One screw is to serve the roof, the two front doors and a hanging catch of a bird cage: nine to a cage, 135,000 a year. It is driven tight into an M5 weld nut 4.2 mm high, and a tube turns freely on it, or it carries a hanging catch. Between nut and head it holds a 12 mm tube and a 1.6 mm washer, and in one place a 1.5 mm catch as well. The tubes' holes are 6.36 mm after coating. The worst load is 40 N across it, up to 15 mm from the nut, at a fold-down door with a bird on its edge. Beside one head a wire passes 6 mm from the axis, and some heads can be reached only with a hand key. It gets wet, and must hold no zinc.

The screw must be tight while the tube stays loose, so it gets a plain shoulder that seats on the nut. The shoulder is 6 mm thick, for 0.36 mm of play in the holes, and 16 mm long. The thickest stack is 15.1 mm, which leaves 0.9 mm free.

Under the shoulder a neck 3.7 mm thick and 1.2 long takes the thread's run-out; without it the shoulder would not reach the nut. The M5 end is 5.5 mm long with the neck, and passes the nut by 1.3 mm. The neck is the weakest section: 40 N x 15 mm on 5 mm³ gives about 120 MPa, against some 205 MPa for stainless 304.

The rounded head is 10 mm across, inside the 6 mm radius, with a 3 mm hex socket. This number suits cold heading with rolled thread and neck, and stainless steel needs no plating.

The model, in OpenSCAD:

```openscad
// Pivot screw. A button head, which bears at z = 0, a plain shoulder, and an M5 x 0.8 end with a neck.

$fn = 96;
eps = 0.01;

SCREW_D = 5;
PIVOT_D = 6;
PIVOT_L = 16;
PIVOT_THREAD = 5.5;
PIVOT_NECK = 3.7;       // a relief lets the shoulder seat on the nut
NECK_L = 1.2;
PIVOT_HEAD_D = 10;
PIVOT_HEAD_H = 3;
PIVOT_KEY = 3;
SOCKET_DEEP = 2;

head_fillet = PIVOT_HEAD_H - 0.5;

module screw() {
    neck_z = -PIVOT_L - NECK_L;
    end_z = -PIVOT_L - PIVOT_THREAD;
    rotate_extrude()
        polygon(concat(
            [
                [0, end_z],
                [SCREW_D / 2, end_z],
                [SCREW_D / 2, neck_z],
                [PIVOT_NECK / 2, neck_z],
                [PIVOT_NECK / 2, -PIVOT_L],
                [PIVOT_D / 2, -PIVOT_L],
                [PIVOT_D / 2, 0],
                [PIVOT_HEAD_D / 2, 0]
            ],
            [
                for (i = [0 : $fn / 4])
                    let (a = i * 360 / $fn)
                    [
                        PIVOT_HEAD_D / 2 - head_fillet + head_fillet * cos(a),
                        PIVOT_HEAD_H - head_fillet + head_fillet * sin(a)
                    ]
            ],
            [[0, PIVOT_HEAD_H]]
        ));
}

module socket() {
    translate([0, 0, PIVOT_HEAD_H - SOCKET_DEEP])
        cylinder(d = PIVOT_KEY / cos(30), h = SOCKET_DEEP + eps, $fn = 6);
}

difference() {
    screw();
    socket();
}
```
